Background: elastic cord, 3 mm thick, comes down from a rod and must enter the gap between two feed wheels without wandering off them.
- Fixing: the top edge of an upright plate, 10 mm thick, with two M3 threads 8 mm apart along its middle.
- The wheels' gap is 38 mm below that edge. The wheels reach from 21 to 39 mm in front of the plate's back face, and the cord runs between them 34 mm in front of it. The gap lies 1 mm to one side of the threads' middle; being up to 2 mm off is fine.
- The rod is 102 mm above the edge, so the cord arrives at about 13° from upright.
- The cord slides through all day and must not be frayed.
- It should be easy to thread by hand.
- We build 200 a year.

A flat tab reaches from the plate's edge to a point over the wheels, so no bend is needed. I laser-cut it from 2 mm stainless 304, 16 × 40 mm, with 2 mm corner radii.

The eye is 6 mm, twice the cord's thickness. That threads easily and still keeps the cord over the wheels. It sits 34 mm from the back edge, in line with the middle of the two screws, and so 1 mm to the side of the wheels' gap, within what is allowed.

Because the cord arrives at a slant, it rubs on the eye's rim. A laser leaves that rim sharp, so the whole tab is tumbled until it is smooth. Stainless needs no coating that the cord could wear through. Two 3.4 mm holes, 5 mm from the back edge, take the M3 screws.

CAD program (build123d, mm):

```python
"""Eyelet tab."""

from itertools import product as combinations
from build123d import *

RIGHT = (1, 0, 0)
FRONT = (0, 1, 0)
UP = (0, 0, 1)
CUT = Mode.SUBTRACT


def pair(half, about=0):
    return (about - half, about + half)


def span(ends):
    return ends[1] - ends[0]


def grid(x, y, z):
    """Every point that the given values, or tuples of values, make."""
    return list(combinations(*[v if isinstance(v, tuple) else (v,) for v in (x, y, z)]))


CLEARANCE = {3: 3.4, 4: 4.5, 5: 5.5, 6: 6.6, 8: 9, 16: 17.5}
STEP_Y = -14
THICK_SHEET = 2
REAR_POST_Y = -175
BEAM_W = 24
FRONT_BEAM_Y = (STEP_Y, 66)
SIDE_BEAM_Y = (REAR_POST_Y - BEAM_W / 2, FRONT_BEAM_Y[1])
FEEDER_T = 10
FEEDER_Y = (SIDE_BEAM_Y[0] - FEEDER_T, SIDE_BEAM_Y[0])
FEED_CORD_Y = -163
TAB_SIZE = (16, 40)
TAB_SCREWS = (pair(4), FEEDER_T / 2)
EYELET = 6


def facing(points, way):
    return [Plane(p, z_dir=way).location for p in points]


def rounds(d, points, way, length, mode=Mode.ADD):
    with Locations(*facing(points, way)):
        Cylinder(d / 2, length, align=(Align.CENTER, Align.CENTER, Align.MIN), mode=mode)


def drill(d, points, way, depth):
    rounds(d, points, way, depth, CUT)


def outline(corners):
    """A sketch through (u, v) or (u, v, radius) corners."""
    with BuildSketch(mode=Mode.PRIVATE) as sketch:
        with BuildLine():
            Polyline(*[c[:2] for c in corners], close=True)
        make_face()
        for corner in corners:
            if len(corner) > 2:
                fillet(sketch.vertices().sort_by_distance((*corner[:2], 0))[0], corner[2])
    return sketch.sketch


def prism(corners, axis, ends, mode=Mode.ADD):
    """An outline in x, y (axis "z"), y, z ("x") or x, z ("y"), extruded between two ends on that axis."""
    plane, way = {"z": (Plane.XY.offset(ends[0]), UP), "x": (Plane.YZ.offset(ends[0]), RIGHT), "y": (Plane.XZ.offset(-ends[0]), FRONT)}[axis]
    extrude(plane * outline(corners), span(ends), dir=way, mode=mode)


def rounded(u, v, r):
    return [(u[0], v[0], r), (u[1], v[0], r), (u[1], v[1], r), (u[0], v[1], r)]


size = TAB_SIZE
screws = TAB_SCREWS
eye = FEED_CORD_Y - FEEDER_Y[0]

with BuildPart() as part:
    prism(rounded(pair(size[0] / 2), (0, size[1]), 2), "z", (0, THICK_SHEET))
    drill(CLEARANCE[3], grid(*screws, 0), UP, THICK_SHEET)
    drill(EYELET, [(0, eye, 0)], UP, THICK_SHEET)

result = part.part
```
